We need one rear bumper panel a year for a small indoor robot. It is what a wall or a chair leg touches first, and it must pass that touch on to switches behind it.

Heights are from the floor, widths from the robot's centreline. The panel hangs on four M4 bolts with 7 mm heads, at 72 mm to each side and at heights of 37.5 and 105.5 mm. Springs press it outward against the heads. It moves 6 mm inward and must be free to tilt when only one edge is hit. The laptop behind it spans 94 mm to the left and 106 mm to the right, with its top at 130 mm, and a switch on its left corner reaches about 139 mm. The side bumpers' inner faces are 157 mm to the left and 150 mm to the right.

The floor has strips up to 6 mm high. A push may reach 40 N at any point. Visitors want to see the works.

The panel should be clear, flat and stiff enough to carry a touch at its edge to the bolts. I cut it from 4 mm acrylic by laser, which leaves clean edges and needs no tool.

It is 278 mm wide, which covers the laptop and stays 11 mm or more inside the side bumpers. It runs from 16 mm above the floor, well over the door strips, to 157 mm, above the switch.

The ends overhang the bolts by 67 mm. A 40 N push there makes 2,680 N mm. Even if only 40 mm of the height carries it, the stress is 2,680 / (40 x 4² / 6) = 25 MPa, which acrylic stands.

The bolt holes are 4.8 mm, so the panel can tilt on its M4 bolts without jamming, and the 7 mm heads still hold it. Corners are rounded to 1.5 mm. The top edge has a 4 mm step and one cut corner.

The model, in build123d:

```python
"""Rear panel."""

from build123d import *

BOLT_LOW = 37.5
BOLT_STEP = 34
BOLT_HIGH = BOLT_LOW + 2 * BOLT_STEP
REAR_BRACKETS = (-72, 72)
PANEL_T, PANEL_HOLE, PANEL_CORNER, PANEL_Z = 4, 4.8, 1.5, 16
WINDOW_R = 7
REAR_PANEL_W, REAR_PANEL_TOP, REAR_STEP_Y, REAR_STEP, REAR_CORNER = 278, 157, 33, 4, 5


def panel(outline, bolts_along, bolt_heights, window=None, square=None):
    """A clear panel; y is the height over the floor. Its corners are rounded, but for the one named square."""
    with BuildPart() as pane:
        with BuildSketch() as shape:
            Polygon(*outline, align=None)
            fillet([v for v in shape.vertices() if (v.X, v.Y) != square], PANEL_CORNER)
            if window:
                with BuildLine():
                    FilletPolyline(*window, radius=WINDOW_R, close=True)
                make_face(mode=Mode.SUBTRACT)
        extrude(amount=PANEL_T)
        with Locations(*[(x, z) for x in bolts_along for z in bolt_heights]):
            Hole(PANEL_HOLE / 2)
    return pane.part


half, top, low = REAR_PANEL_W / 2, REAR_PANEL_TOP, REAR_PANEL_TOP - REAR_STEP
outline = [(-half, PANEL_Z), (half, PANEL_Z), (half, low), (REAR_STEP_Y + REAR_STEP, low), (REAR_STEP_Y, top), (REAR_CORNER - half, top), (-half, top - REAR_CORNER)]

result = panel(outline, REAR_BRACKETS, (BOLT_LOW, BOLT_HIGH))
```
